Cooling surface is wanted for a lamp on a small aircraft, where a tiny blower supplies the only moving air. The lamp draws 14 W, of which about 10 W becomes heat.

- It stands on a flat aluminium plate that collects the heat.
- The blower's outlet face is 30 mm wide and 7 mm high, and rests on the same plate. It gives 2 m³/h free and 70 Pa shut; aim for about 0.35 l/s.
- From outlet to the housing's rear wall there are 36.5 mm, with an opening in that wall opposite the outlet.
- A socket window in the plate begins 17.3 mm left of the outlet's middle.
- An adhesive film will close the top, level with the blower's.
- Weight should be a few grams at most.
- Damp air, up to 70 °C at the plate. 400 a year.

With so little air, the surface has to be dense but not choke the blower. I fold 0.1 mm 3003 strip, which is soft enough for sharp folds, into a square wave and bond it to the plate with thermal epoxy.

Height is 7 mm, to match the blower's outlet face. Twenty-four walls at a pitch of 1.25 mm span 28.9 mm, just inside its 30. A length of 36 mm leaves 0.5 mm in all for the gaps at blower and rear wall.

That makes 23 channels with 2 × 6.9 × 36 mm of wall each, 0.0114 m² together. In channels 1.15 mm wide the flow is laminar, at roughly 75 W/m²K. With a fin efficiency near 0.87, 10 W needs about 13 K between metal and air. I estimate the fins take some 20 Pa of the blower's 70. A closer pitch would add surface but cost flow, and the air's own warming, about 25 K, is already the larger share.

The part in FreeCAD (millimetres):

```python
"""Light fins. A strip folded to a square wave, bonded to the plate with thermal epoxy; its channels run from the blower's outlet to the housing's rear wall.
The origin is on the plate, at the blower's end of the leftmost wall, 14.4 mm left of the outlet's middle; y runs to the rear and z up."""

import FreeCAD as App
import Part
from FreeCAD import Vector

BLOWER_H = 7
FIN_T = 0.1
FIN_PITCH = 1.25
FIN_H = BLOWER_H
FIN_COUNT = 24
FIN_L = 36

# The two sides of the folded strip, from the leftmost wall to the rightmost
upper = []
lower = []
for k in range(FIN_COUNT):
    x = k * FIN_PITCH
    foot = 0 if k in (0, FIN_COUNT - 1) else FIN_T
    if k % 2 == 0:
        upper += [Vector(x - FIN_T / 2, 0, foot), Vector(x - FIN_T / 2, 0, FIN_H)]
        lower += [Vector(x + FIN_T / 2, 0, 0), Vector(x + FIN_T / 2, 0, FIN_H - FIN_T)]
    else:
        upper += [Vector(x + FIN_T / 2, 0, FIN_H), Vector(x + FIN_T / 2, 0, foot)]
        lower += [Vector(x - FIN_T / 2, 0, FIN_H - FIN_T), Vector(x - FIN_T / 2, 0, 0)]

outline = Part.makePolygon(upper + lower[::-1] + [upper[0]])
fins = Part.Face(outline).extrude(Vector(0, FIN_L, 0))

result = fins
Part.show(result)
```
